Between a floor robot's chassis and the steel plate that holds the lower edges of its covers there is a gap of 33 mm, from z 172 to z 205. The part that fills it must keep splashes and fingers from the electrics inside and carry the plate. Eight M4 x 40 screws pass down through the plate into nuts in the chassis, at (-210, ±50), (-100, ±188), (100, ±188) and (226, ±50) in x and y from the machine's datum. Outside, bumper and lamp lenses leave free a rounded rectangle from x -220.8 to 236.8 and y ±198.8, with 116.8 mm corners. Inside, cables need everything more than 17 mm in from that edge. The load is the screws' pull, say 500 N each, and people leaning on the covers. Yearly need: 2,000.

One closed ring does both jobs, with no joints to leak. It measures 456 x 396 mm with 116 mm corners, just inside the space the lenses leave. Injection moulding in ABS gives wall and spacers together; bent sheet would need a seam and eight loose tubes.

The wall is about 3 mm, thinning upward for draft. Eight tubes stand 10 mm inside the edge on the screw positions, 10.4 mm across at the foot with a 4.6 mm bore. They take the screws' pull where it acts, so little of it reaches the thin wall. At the top, where a tube is slimmest, 500 N acts on about 55 mm², or 9 MPa, which ABS stands. The screws must not be drawn much tighter, because the plastic would creep.

A rib 2.6 mm thick ties each tube to the wall and stays inside the 17 mm strip.

The part in build123d (millimetres):

```python
"""Waist ring."""

import math
from build123d import *

WALL = 3
RING_FRONT, RING_REAR, RING_Y, RING_R = -220, 236, 198, 116  # waist ring
RING_POSTS = [(-210, 50), (-100, 188), (100, 188), (226, 50)]
CEILING_Z = 205
THICK = 3
CHASSIS_Z = 169
CHASSIS_TOP = CHASSIS_Z + THICK
SIDES = (-1, 1)
Z = Vector(0, 0, 1)
CUT = Mode.SUBTRACT


def both(points):
    """The points and their mirror images across the middle plane."""
    return [(p[0], s * p[1], *p[2:]) for p in points for s in (SIDES if p[1] else (1,))]


def peg(start, way, d, length, taper=0):
    """A cylinder, or a cone that widens by taper degrees a side."""
    plane = Plane(Vector(start), z_dir=Vector(way))
    if taper:
        return Solid.make_cone(d / 2, d / 2 + length * math.tan(math.radians(taper)), length, plane)
    return Solid.make_cylinder(d / 2, length, plane)


def shape(corners):
    """A flat face through corners (u, v) or (u, v, radius)."""
    face = Face(Wire.make_polygon([c[:2] for c in corners]))
    for c in corners:
        if len(c) > 2 and c[2]:
            face = face.fillet_2d(c[2], [min(face.vertices(), key=lambda v: math.dist((v.X, v.Y), c[:2]))])
    return face if face.normal_at().Z > 0 else -face


def oblong(u0, u1, v0, v1, r=0):
    return shape([(u0, v0, r), (u1, v0, r), (u1, v1, r), (u0, v1, r)])


def lofted(wires):
    return Solid.make_loft(list(wires), ruled=True)


def stack(outline, levels, plane=Plane.XY):
    """A drafted body: outline(inset) gives a face, levels are (height, inset)."""
    return lofted(plane.offset(h) * outline(by).outer_wire() for h, by in levels)


def waist_outline(by):
    return oblong(RING_FRONT + by, RING_REAR - by, -RING_Y + by, RING_Y - by, RING_R - by)


with BuildPart() as waist:
    add(stack(waist_outline, [(CHASSIS_TOP, 0), (CEILING_Z, 0.3)]))
    add(stack(waist_outline, [(CHASSIS_TOP, WALL + 0.3), (CEILING_Z, WALL - 0.2)]), mode=CUT)
    for x, y in both(RING_POSTS):  # tubes for the screws that tie the ceiling plate to the chassis
        out = Vector(0, math.copysign(1, y), 0) if abs(y) > RING_Y - 20 else Vector(math.copysign(1, x), 0, 0)
        add(peg((x, y, CHASSIS_TOP), Z, 10.4, CEILING_Z - CHASSIS_TOP, -0.5))
        add(Plane((x, y, 0), x_dir=out, z_dir=Z) * stack(lambda by: oblong(3.5, 8.5, by - 1.3, 1.3 - by), [(CHASSIS_TOP, 0), (CEILING_Z, 0.3)]))
        add(peg((x, y, CHASSIS_TOP), Z, 4.6, CEILING_Z - CHASSIS_TOP, 0.5), mode=CUT)

result = waist.part
```
